Tooling bolts to this part, which ties together the three rods of a guided air cylinder. Take the datum midway between the guide rods, in the underside, z upwards.

- Guide rods: 20 mm, at x ±52, y 0, ending at z 4. Their M10 thread starts 7 mm down, and their screws have up to 11 mm of plain neck and a head of 16 x 6.5 mm.
- Piston rod: 16 mm, at x 0, y -4.5, ending at z 1; M10 screw, head 16 x 6 mm. Its own bush places it, not exactly on the drawing position.
- Tooling on top: M8 threads at x ±66.75, y ±20; M8 bolts right through at x ±26.5, y ±20; 4 mm pins at x ±26.5, y 0.

The piston rod pushes with up to 1,571 N, and tooling adds 200 N sideways. No screw head may stand above the top. The top should be no higher than z 20. We build 1,500 a year for indoor machines.

The thrust enters in the middle and may leave at the outer threads, so the plate must be stiff for its height. Steel bends a third as much as aluminium: in S235, 53 mm wide and 15 mm thick, each half gives about 0.025 mm, holes ignored. It is sawn from flat bar, milled on both sides and zinc plated.

The guide screws set the 15 mm: a 7 mm recess sinks the head by 0.5 mm, 4 mm of floor lies under it, and the rod's seat takes 4 mm. Floor and rod together then cover the 11 mm neck. That thin floor is squeezed between head and rod, so it hardly bends.

The guide rods are piloted in 20.1 mm seats. The piston rod gets 16.5 mm and an 11 mm screw hole, so it settles where its bush wants it before it is clamped. Tooling holes are countersunk on both sides.

The model, in CadQuery:

```python
"""Plate. The origin is midway between the guide rods, in the underside."""

import cadquery as cq

M8 = (8, 1.25, 6.8)
MOUTH = 0.2  # countersink beyond a hole's diameter, a side
LEAD_IN = 0.5
EDGE = 0.3
GUIDE_X, GUIDE_Y = 52, 4.5
CORNER_X = 66.75
PLATE_W, PLATE_B, PLATE_T, PLATE_R = 146, 53, 15, 3
PLATE_ROW_Y, PLATE_INNER_X = 20, 26.5
PLATE_HOLE_D = 8.5
PLATE_DOWEL_D = 4  # H7, for ISO 2338 pins
RECESS_D, HEAD_SINK = 20, 0.5
SCREW_HOLE_D = 11
GUIDE_SEAT_D, GUIDE_SEAT_DEPTH = 20.1, 4
PISTON_SEAT_D, PISTON_SEAT_DEPTH = 16.5, 1
CAP_HEAD = 6.5
LOW_HEAD = 6
PLATE_THREADS = [(i * CORNER_X, j * PLATE_ROW_Y) for i in (-1, 1) for j in (-1, 1)]
PLATE_HOLES = [(i * PLATE_INNER_X, j * PLATE_ROW_Y) for i in (-1, 1) for j in (-1, 1)]
PLATE_DOWELS = [(side * PLATE_INNER_X, 0) for side in (-1, 1)]
PLATE_GUIDES = [(side * GUIDE_X, 0) for side in (-1, 1)]
PLATE_PISTON = (0, -GUIDE_Y)

LARGEST = cq.selectors.RadiusNthSelector(-1)

plate = (
    cq.Workplane("XY")
    .box(PLATE_W, PLATE_B, PLATE_T, centered=(True, True, False))
    .edges("|Z")
    .fillet(PLATE_R)
    .faces("<Z or >Z")
    .edges()
    .chamfer(EDGE)
)

# Screw recesses
for points, head in ((PLATE_GUIDES, CAP_HEAD), ([PLATE_PISTON], LOW_HEAD)):
    plate = (
        plate.faces(">Z")
        .workplane(origin=(0, 0, PLATE_T))
        .pushPoints(points)
        .cboreHole(SCREW_HOLE_D, RECESS_D, head + HEAD_SINK)
    )
plate = plate.faces(">Z").edges(LARGEST).chamfer(EDGE)

# Holes for the customer's tooling, countersunk on both sides
for points, d in ((PLATE_THREADS, M8[0]), (PLATE_HOLES, PLATE_HOLE_D), (PLATE_DOWELS, PLATE_DOWEL_D)):
    plate = (
        plate.faces(">Z")
        .workplane(origin=(0, 0, PLATE_T))
        .pushPoints(points)
        .hole(d)
        .faces("<Z or >Z")
        .edges("%CIRCLE")
        .filter(lambda e: abs(e.radius() - d / 2) < 1e-4)
        .chamfer(MOUTH)
    )

# Seats: the guide rods are piloted, the piston rod finds its own place
for points, d, depth, mouth in (
    ([PLATE_PISTON], PISTON_SEAT_D, PISTON_SEAT_DEPTH, EDGE),
    (PLATE_GUIDES, GUIDE_SEAT_D, GUIDE_SEAT_DEPTH, LEAD_IN),
):
    seats = cq.Workplane("XY").pushPoints(points).circle(d / 2).extrude(depth)
    plate = plate.cut(seats).faces("<Z").edges(LARGEST).chamfer(mouth)

result = plate
```
